A child fits the wheels of a toy robot by pushing this shaft into the drive and the wheel onto the shaft, and pulls both off again later. Measure outward from the mouth of the drive's socket.
- Both sockets are crosses, 6.0 mm over the arms with slots 2.0 wide.
- The drive's socket is 7.4 deep. A 7.5 hole in the housing surrounds the shaft as far as 3.
- The wheel's hub must sit from 9 to 17. Its socket is narrowest halfway and widens by 0.5 degrees each way. Beyond it 17 mm are free.
- Load 4.8 N across the shaft at 21.5, turning; torque up to 0.117 N m both ways.
- 60,000 a year.

Torque and grip are kept apart. The flanks of the cross, 0.04 under size, carry the torque and slide in freely. Only two opposite arms have short lands on their tips, at 6.06 in the drive. They spring the hub slightly oval, which takes far less force than a tight fit all round.

In the wheel one land lies on each side of the socket's waist, so the wheel clicks on. A collar, 8 across and 1.5 thick, stops the hub at 9 and stays clear of the housing. The shaft is 30 long and ends 5.6 past the hub.

It is injection moulded in ABS, parted through two arms. Bending at the drive's mouth is 4.8 × 21.5 / 11.8 mm³ = 9 MPa. It yields at about 40 MPa, or 22 N, so a child's full weight on the wheel will bend it.

The part in OpenSCAD (millimetres):

```openscad
// Axle. Along X from the end that goes into the drive; the rim stops on its collar.
// Only the upright arms have lands, two in each socket: they spring the hub oval, so that a child can push it on and pull it off.

$fn = 96;

DRAFT = 0.5;  // degrees; the wheel's socket widens by this each way from its waist, and the lands in it follow
LEAN = tan(DRAFT);
LAND = 1.2;
TIP = 0.3;
RIM_X = 71;
RIM_HUB_L = 8;
AXLE_L = 30;
AXLE_D = 6;
AXLE_ARM = 2;
AXLE_COLLAR = [8, 1.5];  // diameter, thickness
AXLE_PLAY = 0.04;  // its flanks carry the torque; lands on the tips of two opposite arms grip, and stay elastic
AXLE_GRIP = 0.06;
LEAD_IN = 0.5;
CASE_X = 44.6;
HUB_END = 17.4;
AXLE_SOCKET = 7.4;

function row(count, step) = [for (i = [0 : count - 1]) (i - (count - 1) / 2) * step];

AXLE_X = CASE_X + HUB_END - AXLE_SOCKET;

collar_d = AXLE_COLLAR[0];
collar_t = AXLE_COLLAR[1];
stop = RIM_X - AXLE_X;
r = (AXLE_D - AXLE_PLAY) / 2;
full = (AXLE_D + AXLE_GRIP) / 2;
in_gear = [for (x = [1, AXLE_SOCKET - LAND - TIP]) [x, full]];
in_rim = [for (x = row(2, RIM_HUB_L / 2))
    [stop + (RIM_HUB_L - LAND) / 2 + x, full + LEAN * abs(x)]];  // one on each side of the socket's waist, so that the wheel clicks on
lands = [for (land = concat(in_gear, in_rim))
    let (x = land[0], crest = land[1])
    each [[r, x - TIP], [crest, x], [crest, x + LAND], [r, x + LAND + TIP]]];

// The round about X whose outline runs through the [radius, x] points.
module turned(points) {
    rotate([0, 90, 0])
        rotate_extrude()
            polygon(points);
}

// Two opposite arms, along Y at angle 0 and upright at 90.
module arms(angle, grips = []) {
    intersection() {
        rotate([angle, 0, 0])
            translate([AXLE_L / 2, 0, 0])
                cube([AXLE_L + 1, AXLE_D + 1, AXLE_ARM - AXLE_PLAY], center = true);
        turned(concat(
            [[0, 0], [r - LEAD_IN, 0], [r, LEAD_IN]],
            grips,
            [[r, AXLE_L - LEAD_IN], [r - LEAD_IN, AXLE_L], [0, AXLE_L]]
        ));
    }
}

union() {
    arms(0);
    arms(90, lands);
    translate([stop - collar_t, 0, 0])
        rotate([0, 90, 0])
            cylinder(d = collar_d, h = collar_t);
}
```
